At each end of an AA cell holder a metal contact has to be fixed to the plastic end plate for good, and this part does it. At the plus end the cell also presses on it, so it carries the current, up to 1.5 A.

Take the plate's inner face as datum. The plate is 1.0 mm thick there, with a 3.2 mm hole. Outside, a round recess 8.6 mm across and 0.6 mm deep must hold everything that stands out. Inside lies a contact 0.5 mm thick with a 3.1 mm hole. At the minus end that contact is the eye of a coil spring, 4.6 mm inside diameter, and the part must fit within the coil. The cell's spring pushes with up to 6 N. Two per holder, 200,000 a year.

The joint is permanent, carries current and clamps thin metal to soft plastic. A tubular rivet suits that, because its end rolls over with little force and does not crack the plate. Brass C260 conducts well and is ductile enough to be headed and then rolled.

The shank is 3 mm across with a 2 mm bore, so a 0.5 mm wall is what has to roll. It grips 1.0 + 0.5 = 1.5 mm of plate and contact.

The head sits inside. It is 4.4 mm across, which overlaps the contact's 3.1 mm hole all round and still fits within the 4.6 mm coil. At 0.5 mm thick it gives the cell's plus end a firm face to press on. Outside, the rolled end is 4.3 mm across and 0.4 mm high, so it stays 0.2 mm below the holder's end face.

CAD program (CadQuery, mm):

```python
"""Contact rivet. As set: the head is inside the holder, on z = 0, and z points toward the cell.
z = 0 is the contact's face under the head; the plate's inner face is at z = -0.5."""

import cadquery as cq

HOLDER_END = 1.6
DISH_DEPTH = 0.6
RIVET_D = 3
RIVET_BORE = 2
RIVET_ROLL_D = 4.3
RIVET_ROLL = 0.4
RIVET_HEAD_D, RIVET_HEAD = 4.4, 0.5  # one head clamps the spring's eye, the other the contact tag
SPRING_WIRE = 0.5
CONTACT_T = SPRING_WIRE
RIVET_GRIP = HOLDER_END - DISH_DEPTH + CONTACT_T

head = cq.Workplane("XY").circle(RIVET_HEAD_D / 2).extrude(RIVET_HEAD)
shank = cq.Workplane("XY").circle(RIVET_D / 2).extrude(-RIVET_GRIP)
roll = cq.Workplane("XY", origin=(0, 0, -RIVET_GRIP)).circle(RIVET_ROLL_D / 2).extrude(-RIVET_ROLL)

rivet = head.union(shank).union(roll)
result = rivet.faces(">Z").workplane(origin=(0, 0, 0)).hole(RIVET_BORE)
```
